Chilled air fills the front chamber of a portable air conditioner, and its painted steel side must not sweat on the outside. This part insulates the left side panel from within.

Datum: the floor under the middle of the front; x right, y back, z up.

- Panel: 1 mm steel, inner face at x = -261.
- Worst case: 15 °C air inside, 35 °C and 60% humidity outside (dew point 26 °C).
- The chamber runs from a tray rim at z = 470 up to the lid, and back to a wall at y = 300. Its top front edge slopes at 45°.
- Screw points come through the panel at y = 30 and at z = 1178.
- A steel bracket lies on the panel from y = 268 to 300, z = 552 to 692.
- An air box near the top stands at x = -252.
- It must stay on when damp, without fixings.
- 600 a year.

Foam is the simple answer: closed-cell EPDM, which takes up no water, with an adhesive back. It is cut on a steel-rule die, so the outline has straight edges and no small holes.

I take 0.037 W/mK for the foam and film coefficients of 8 outside and 10 W/m²K inside. Bare steel would then sit at 35 - 20 / 0.225 / 8 = 24 °C, and sweat. With 6 mm of foam it is 35 - 20 / 0.387 / 8 = 28.5 °C, above the dew point. The air box leaves 9 mm, so 6 mm clears it by 3 mm.

The sheet starts at z = 472 and y = 38 and ends at z = 1169 and y = 299, with its front top corner cut at 45°. These edges keep it off the tray and the screw points. A notch in the rear edge clears the bracket by 3 mm.

CAD program (CadQuery, mm):

```python
"""Left lining."""

import cadquery as cq

WIDTH = 526
HEIGHT = 1190
T = 1
RELIEF = 3
OUT = WIDTH / 2
INSIDE = OUT - 2 * T
SLOPE_RUN = 155
BROW = HEIGHT - SLOPE_RUN  # where the slope meets the front
TOP_LAP = 21
FRONT_LAP = 38
DIVIDER_Y = 300
LINING_T = 6
TRAY_Z = (429, 470)
HANDLE_AT = (319, 620)
BRACKET_Y = (268, 371)
BRACKET_EAR = (34, 38)
BRACKET_BOLT = (22, 51)
BRACKET_Z = HANDLE_AT[1] + 2

top, brow = HEIGHT - TOP_LAP, BROW - 30  # it ends under the laps of the front and top panels

result = (
    cq.Workplane("YZ", origin=(-INSIDE, 0, 0))
    .polyline([
        (FRONT_LAP, TRAY_Z[1] + 2),
        (DIVIDER_Y - 1, TRAY_Z[1] + 2),
        (DIVIDER_Y - 1, top),
        (top - brow, top),
        (FRONT_LAP, brow + FRONT_LAP),
    ])
    .close()
    .extrude(LINING_T)
    .moveTo(DIVIDER_Y, BRACKET_Z)
    .rect(2 * (DIVIDER_Y - BRACKET_Y[0] + RELIEF), 2 * (BRACKET_BOLT[1] + RELIEF) + BRACKET_EAR[1])
    .cutBlind(LINING_T)
)
```
